The skirt round a driverless truck is in sections. Behind each side seam, the front section must be held flush with the rear one, and released from outside when the front section slides off forward.

- Both sections are 3 mm steel sheet with flush outer faces.
- The rear section has a 5.5 mm hole for an M5 × 10 button-head screw. Take its axis as datum.
- The rear section's edge is 12 mm ahead of that axis, and the front section's edge 14 mm ahead.
- Two joints per side, one above the other, 140 mm apart.
- The skirt's weight rests elsewhere; the joint only holds it in place against knocks.
- No hand fits behind the skirt to hold a nut.
- Indoors, dry.
- 600 pieces a year.

A small strap behind the seam does the job. It is welded to the front section and reaches past the seam, so the rear section's inner face rests on it. Both sheets then lie in one plane without adjustment.

It is laser-cut from 3 mm S235, the same sheet as the skirt, and powder coated together with it. At 51 × 28 mm, it laps the front section by 24 mm for the weld and ends 13 mm behind the screw's axis.

The hole is 6.4 mm, for a pressed-in M5 nut. The nut is captive, so the fitter works with one key from outside. It goes in before the strap is welded on, while a press can still reach both sides. Its thread is plugged during powder coating, or the screw would not enter.

The corners are rounded to 3 mm.

The model, in FreeCAD:

```python
"""Splice tab."""

import FreeCAD as App
import Part
from FreeCAD import Vector

CLINCH = {5: (6.4, 8.7, 2), 6: (8.7, 11, 4)}  # self-clinching nuts: hole, across, high
SKIRT_T = 3

tab = Part.makeBox(13 + 38, 14 + 14, SKIRT_T, Vector(-38, -14, 0))
corners = [e for e in tab.Edges if e.BoundBox.ZLength > SKIRT_T / 2]
tab = tab.makeFillet(3, corners)
tab = tab.cut(Part.makeCylinder(CLINCH[5][0] / 2, SKIRT_T + 2, Vector(0, 0, -1)))

result = tab
Part.show(result)
```
